Torque and lift pass between an outrunner's magnet ring, its shaft and the propeller through the piece that closes the motor's top. From the mount's face and the rotor's axis, the ring ends 38 mm up, 126 mm inside and 136 mm outside, with eight M2.5 threads on a 65.3 mm radius; the 12 mm shaft is pressed in from above, its 15.9 mm head resting at 44 mm; the upper bearing's inner ring ends at 33 mm; and the propeller hub sits at 44 mm on four M4 screws at (±11, ±17). It carries 12 N m and 250 N of lift at up to 3,300 rpm, must keep spray off the windings from above, and is needed 1,600 times a year.

This part runs at 3,300 rpm and centres the magnets, so it is turned from 6061-T6. A 1 mm step fits inside the ring and centres it, and the screws only clamp. They have little to do: 12 N m at 65.3 mm is 184 N, or 23 N for each of the eight.

The top is closed and slightly conical, so spray runs off outward. The disc is 7 mm thick in the middle, where the hub's M4 threads need depth, and thins to 3 mm at the rim, where mass costs most inertia.

Lift pushes the bell up against the shaft's head. Drive torque goes straight from ring to hub, so the press fit only has to keep the shaft true. A short boss of 17 mm diameter reaches down to the upper bearing's inner ring and sets that bearing's place on the shaft without touching the outer ring. The bell's own height comes from the shaft, which a circlip under the fixed lower bearing holds; the upper bearing slides on a wave washer.

The part in FreeCAD (millimetres):

```python
"""Bell top."""

import math
import FreeCAD as App
import Part
from FreeCAD import Vector

BELL_R = 68
BELL_Z = (11, 38, 41, 44)
BEARING_T = 8
BEARING_Z = (4, 25)
RING_R = 63
RING_SCREW_R = 65.3
HUB_SCREW = (11, 17)


def sin(angle):
    return math.sin(math.radians(angle))


def cos(angle):
    return math.cos(math.radians(angle))


def polar(radius, angle):
    return radius * cos(angle), radius * sin(angle)


def pair(x, y):
    """The four places (+-x, +-y)."""
    return [(i * x, j * y) for i in (-1, 1) for j in (-1, 1)]


def bore(shape, places, d, start, end):
    return shape.cut([Part.makeCylinder(d / 2, end - start, Vector(x, y, start)) for x, y in places])


def turned(profile):
    """Revolves a profile (radius, z) about an upright axis."""
    points = [Vector(r, 0, z) for r, z in profile]
    face = Part.Face(Part.makePolygon(points + points[:1]))
    return face.revolve(Vector(0, 0, 0), Vector(0, 0, 1), 360)


HUB_TOP = BEARING_Z[1] + BEARING_T
RING_SCREWS = [polar(RING_SCREW_R, 45 * k) for k in range(8)]
BELL_UNDER = [(6.5, HUB_TOP), (8.5, HUB_TOP), (8.5, BELL_Z[1] - 1), (RING_R - 0.03, BELL_Z[1] - 1), (RING_R - 0.03, BELL_Z[1]), (BELL_R, BELL_Z[1])]
BELL_OVER = [(BELL_R, BELL_Z[2] - 0.5), (BELL_R - 0.5, BELL_Z[2]), (62, BELL_Z[2]), (33, BELL_Z[3]), (6, BELL_Z[3])]

bell = turned([(6, HUB_TOP + 0.5), *BELL_UNDER, *BELL_OVER])
bell = bore(bell, pair(*HUB_SCREW), 4, BELL_Z[1] - 1, BELL_Z[3])
bell = bore(bell, RING_SCREWS, 2.7, BELL_Z[1], BELL_Z[2])

result = bell
Part.show(result)
```
